On the back of a prosthetic hand the wearer presses a key to change grip programmes, often without looking. The key lies in an oval recess of the plastic cover, 25.4 x 16.4 mm, whose flat floor has an 11 mm hole in its middle. Below the hole is a small push switch on a circuit board: the key's foot must end 6.1 mm under the recess floor, just off the switch. The key also has to close the hole against dust and skin grease. Yearly need: 200 pieces.

One piece of nitrile rubber can be button, return spring and seal together, and it stands skin grease. It is an oval plate, 25 x 16 mm, with 0.2 mm of play round it in the recess. It is 1.4 mm thick and is bonded to the floor round the hole, so the part over the 11 mm hole flexes as a membrane.

A stem under the middle reaches down 6.1 mm to the switch. It tapers from about 3.7 to 2.8 mm in diameter, so it draws out of the lower mould half, and the mould parts at the flat underside. For a finger that can't see it, the button is a low dome, 0.5 mm above the plate, inside a raised ring with eight spokes. These ribs are 0.6 mm wide and 0.3 mm high. Pressing in a simple two-part mould suits 200 a year.

CAD program (build123d, mm):

```python
"""Programme key."""

import math
from build123d import *

KEY_SIZE = (25, 16)
KEY_SEAT = 24.4
KEY_FOOT = 18.3
KEY_RIBS, KEY_RING, KEY_RIB = 8, 5.6, (0.6, 0.3)


def polar(radius, angle, centre=(0, 0)):
    return (centre[0] + radius * math.cos(math.radians(angle)), centre[1] + radius * math.sin(math.radians(angle)))


def bearing(start, end):
    return math.degrees(math.atan2(end[1] - start[1], end[0] - start[0]))


def chain(turns):
    """A face whose straight edges run from arc to arc; an arc is (start, heading, end)."""
    edges = []
    for (start, heading, end), following in zip(turns, turns[1:] + turns[:1]):
        if math.dist(start, end) > 1e-6:
            edges.append(Edge.make_tangent_arc(start, polar(1, heading), end))
        edges.append(Edge.make_line(end, following[0]))
    face = Face(Wire(edges))
    return face if face.normal_at().Z > 0 else -face


def rounded(*corners):
    """The face inside corners (x, y) or (x, y, fillet radius)."""
    turns = []
    for before, corner, after in zip(corners[-1:] + corners[:-1], corners, corners[1:] + corners[:1]):
        come, go = bearing(before, corner), bearing(corner, after)
        back = corner[2] * abs(math.tan(math.radians(go - come) / 2)) if len(corner) > 2 else 0
        turns.append((polar(-back, come, corner), come, polar(back, go, corner)))
    return chain(turns)


def turned(profile):
    """A half section (radius, z), revolved about z."""
    with BuildPart() as piece:
        with BuildSketch(Plane.XZ):
            add(rounded(*profile))
        revolve(axis=Axis.Z)
    return piece.part


with BuildPart() as key:
    with BuildSketch():
        Ellipse(KEY_SIZE[0] / 2, KEY_SIZE[1] / 2)
    extrude(amount=1.4)
    with BuildSketch(Plane.XY.offset(1.4)):  # ring and spokes round the button
        with PolarLocations(KEY_RING, KEY_RIBS):
            Rectangle(KEY_SIZE[0], KEY_RIB[0], align=(Align.MIN, Align.CENTER))
        Ellipse(KEY_SIZE[0] / 2 - 0.8, KEY_SIZE[1] / 2 - 0.6, mode=Mode.INTERSECT)
        Circle(KEY_RING + KEY_RIB[0] / 2)
        Circle(KEY_RING - KEY_RIB[0] / 2, mode=Mode.SUBTRACT)
    extrude(amount=KEY_RIB[1])
    add(turned([(0, 1.9), (3, 1.9, 6), (5, 1.4), (5, 0.5), (1.9, 0.5), (1.4, KEY_FOOT - KEY_SEAT), (0, KEY_FOOT - KEY_SEAT)]))

result = key.part
```
